A pressure transmitter's display housing, in whose ends a tube and a cable plug turn on one axis, X. X = 0 is mid-housing; Z points to the display.

- Flanges, 27.6 mm, seat at X = 32.5 (tube) and -27.2 (plug). Inside each follow a 22 mm pilot, 4.5 mm long, with a 1.5 mm O-ring, and a 30° lug, 6 mm long.
- Mid-travel, the tube's lug points to +Y, the plug's 37.5° from +Y toward Z. Both turn at least 140° each way, never a full turn.
- M29×1 collars clamp the flanges.
- Plug flange: 48 V teeth, 0.35 mm high, on a 26.2 mm circle.
- Cover: 36.5 × 40 × 1.6 mm rim, underside at Z = 14.1; 2 mm tapping screws at X ±16.25, Y ±18. Its 33.2 × 36.7 mm tongue carries a gasket 1.1 mm wide, to be squeezed to 1.2 mm high.
- 150 N sideways at X = -63.8.
- IP65; 65 g at most; 20,000 yearly.

The mass limit rules out steel: these 20.4 cm³ would weigh 20.4 × 7.9 = 161 g. I mould the case in ABS, with walls of about 2.5 mm.

The mould parts on the necks' axis, with 0.6° of draft both ways. Each half then forms half of both threads, and nothing has to unscrew. Slides core the bores, so no parting line crosses the 24.4 mm O-ring seats.

A 15° rib in each neck meets the lug after 180 - 22.5 = 157.5° each way. Notches in the plug's neck take the teeth, in steps of 7.5°.

The gasket lies on a step 1.2 mm below the cover, shut in by a 0.9 mm lip. The screws enter corner posts outside it. Posts and boss corners are cored; the boss would otherwise be about 8 mm thick there, and sink.

At the tube's neck the side load bends with 150 × 96 = 14,400 Nmm. The ring between thread root and O-ring seat sees 14,400 / 850 = 17 MPa.

CAD program (CadQuery, mm):

```python
"""Case. Drafted both ways from the plane of its axis, where the mould parts to free the necks' threads.

Here Z = 0 is the back of the case; the brief's Z = 0, the necks' axis, lies at 16.8.
"""

import math
import cadquery as cq

AXIS_Z = 16.8
DRAFT = 0.6
RING_SEAT_D = 24.4
RING_SEAT_L = 2.2
EDGE = 0.3
TUBE_D = 26
PILOT_L = 4.5
TUBE_LUG = 90
BASE_LUG = 45
RIB_D, RIB_ANGLE = 19.8, 15
CASE_L, CASE_W, CASE_H, CASE_R, CASE_WALL, POST_R = 38.5, 42, 32.5, 3, 2.5, 3.7
SCREW_X, SCREW_Y = CASE_L / 2 - CASE_R, CASE_W / 2 - CASE_R
CORNERS = [(i * SCREW_X, j * SCREW_Y) for i in (-1, 1) for j in (-1, 1)]
LIP = 0.9
EAR_T = 1.6
GASKET_GAP = 1.2
COVER_Z = CASE_H - EAR_T
BOSS_W, BOSS_X = 29.4, 25
BOSS_CORED = 6
NECK_D, NECK_BORE = 29, 22.3  # M29x1, on which the collars are tightened with 4 Nm
TUBE_NECK_X, PLUG_NECK_X = 32.5, -27.2
FLUTE_X, FLUTE_R, FLUTE_DEPTH = 2, 2.2, 0.8
TAP_PILOT = 1.6
TAP_L = 8
TEETH, TOOTH = 48, 0.5  # V teeth on the plug's flange, which its collar presses into notches in the neck
PLUG_TURN = -360 / TEETH  # the angle to which the cable is aimed


def rounded(length, width, radius):
    return cq.Sketch().rect(length, width).vertices().fillet(radius).reset()


def scalloped(inset, radius):
    """The case's outline, inset, with its corners cut back round the cover screws."""
    return (
        cq.Sketch()
        .rect(CASE_L - 2 * inset, CASE_W - 2 * inset)
        .push([(i * (SCREW_X + 5), j * (SCREW_Y + 5)) for i in (-1, 1) for j in (-1, 1)])
        .rect(10 + 2 * radius, 10 + 2 * radius, mode="s")
        .reset()
        .vertices(cq.selectors.BoxSelector((-SCREW_X, -SCREW_Y, -1), (SCREW_X, SCREW_Y, 1)))
        .fillet(radius)
        .reset()
    )


def sector(outside, bore, spread, middle, inset=0):
    """Part of a ring, so many degrees wide about the angle of its middle, with its outline inset."""
    outer, inner = outside / 2 - inset, bore / 2 + inset

    def point(radius, side):
        angle = math.radians(middle) + side * (math.radians(spread / 2) - math.asin(inset / radius))
        return radius * math.cos(angle), radius * math.sin(angle)

    return (
        cq.Sketch()
        .segment(point(inner, -1), point(outer, -1))
        .arc(point(outer, -1), point(outer, 0), point(outer, 1))
        .segment(point(outer, 1), point(inner, 1))
        .arc(point(inner, 1), point(inner, 0), point(inner, -1))
        .assemble()
    )


def drafted(workplane, section, length):
    """A prism that narrows along its length; section(inset) draws its outline."""
    inset = abs(length) * math.tan(math.radians(DRAFT))
    return workplane.placeSketch(
        section(0), section(inset).moved(cq.Location(cq.Vector(0, 0, length)))
    ).loft()


def on_axis(x, way=1, turn=0):
    """A workplane on the product's axis whose z points along +x (way 1) or -x."""
    angle = math.radians(turn)
    x_dir = (0, way * math.sin(angle), -way * math.cos(angle))
    return cq.Workplane(cq.Plane((x, 0, AXIS_Z), x_dir, (way, 0, 0)))


def teeth(length):
    """A ring of square bars on edge, half of each inside the end of the plug's neck."""
    bar = cq.Workplane("XY").box(length, TOOTH, TOOTH).rotate((0, 0, 0), (1, 0, 0), 45).val()
    return (
        on_axis(PLUG_NECK_X)
        .polarArray(TUBE_D / 2 + 0.1, 0, 360, TEETH)
        .eachpoint(lambda loc: bar.moved(loc), True)
    )


def boss():
    return (
        cq.Workplane("XY", origin=(0, 0, AXIS_Z))
        .center(BOSS_X / 2, 0)
        .rect(BOSS_X, BOSS_W)
        .extrude(BOSS_W / 2, taper=DRAFT)
        .faces(">Z").edges("|X").fillet(3)
        .faces(">X").edges("not <Z").fillet(1)
        .mirror("XY", (0, 0, AXIS_Z), union=True)
    )


def boss_pin(inset):
    """The section of a pin that cores out one of the boss's corners, behind the collar."""
    side = BOSS_W / 2 - 1.3 - inset
    return (
        cq.Sketch()
        .push([(side / 2, side / 2)])
        .rect(side, side)
        .reset()
        .vertices(">X and >Y")
        .fillet(1.8 - inset)
        .reset()
        .circle(NECK_D / 2 + 0.8 + inset, mode="s")
        .reset()
        .vertices("<X or <Y")
        .fillet(0.5 - inset)
        .reset()
    )


def post_pins():
    """They core out the corner posts from the back."""
    pin = cq.Solid.makeCone(1.7, 1.45, COVER_Z - 10)
    return (
        cq.Workplane("XY")
        .rarray(2 * SCREW_X - 1, 2 * SCREW_Y - 1, 2, 2)
        .eachpoint(lambda loc: pin.moved(loc), True)
    )


swell = (CASE_H - AXIS_Z) * math.tan(math.radians(DRAFT))
outline = rounded(CASE_L + 2 * swell, CASE_W + 2 * swell, CASE_R + swell)
upper, lower = [
    cq.Workplane("XY", origin=(0, 0, AXIS_Z)).placeSketch(outline).extrude(height, taper=DRAFT)
    for height in (CASE_H - AXIS_Z, -AXIS_Z)
]
case = (
    upper.union(lower)
    .faces("<Z").edges().fillet(1.2)
    .faces(">Z").edges().fillet(0.4)
    .union(boss())
)
for turn in (0, 90, 180, 270):
    case = case.cut(drafted(on_axis(BOSS_X, turn=turn), boss_pin, -BOSS_CORED))

for x, way, turn, lug in ((TUBE_NECK_X, -1, 0, TUBE_LUG), (PLUG_NECK_X, 1, PLUG_TURN, BASE_LUG)):
    neck = on_axis(x, way).circle(NECK_D / 2).extrude(abs(x) - SCREW_X - 2)
    bore = on_axis(x, way).circle(NECK_BORE / 2).extrude(abs(x) - SCREW_X, taper=DRAFT)
    seat = on_axis(x, way).circle(RING_SEAT_D / 2).extrude(RING_SEAT_L)
    lead_in = cq.Solid.makeCone(
        RING_SEAT_D / 2 + 0.2, RING_SEAT_D / 2, 0.4, cq.Vector(x, 0, AXIS_Z), cq.Vector(way, 0, 0)
    )
    rib = drafted(
        on_axis(-way * SCREW_X, -1, turn),
        lambda inset: sector(NECK_BORE + 1, RIB_D, RIB_ANGLE, lug + 180, inset),
        way * (abs(x) - SCREW_X - PILOT_L - EDGE),
    )
    case = case.union(neck).cut(bore).cut(seat).cut(cq.Workplane(obj=lead_in)).union(rib)
case = case.cut(teeth(3))

# the cover's rebate, the gasket's step and the wiring room
rebate = (
    cq.Workplane("XY", origin=(0, 0, COVER_Z))
    .placeSketch(rounded(CASE_L - 2 * LIP, CASE_W - 2 * LIP, CASE_R - LIP))
    .extrude(EAR_T)
)
step = (
    cq.Workplane("XY", origin=(0, 0, COVER_Z))
    .placeSketch(scalloped(LIP, CASE_R - LIP))
    .extrude(-GASKET_GAP)
)
room = drafted(
    cq.Workplane("XY", origin=(0, 0, COVER_Z)),
    lambda inset: scalloped(CASE_WALL + inset, POST_R + inset),
    CASE_WALL - COVER_Z,
)
taps = (
    cq.Workplane("XY", origin=(0, 0, COVER_Z))
    .pushPoints(CORNERS)
    .circle(TAP_PILOT / 2)
    .extrude(-TAP_L, taper=DRAFT)
)
case = case.cut(rebate).cut(step).cut(room).cut(taps).cut(post_pins())

# a flute in each side, getting shallower upward
flute_y = CASE_W / 2 + FLUTE_R - FLUTE_DEPTH
for y in (-flute_y, flute_y):
    flute = cq.Solid.makeCone(FLUTE_R, FLUTE_R - 0.5, AXIS_Z, cq.Vector(FLUTE_X, y, 0))
    case = case.cut(cq.Workplane(obj=flute))

result = case
```
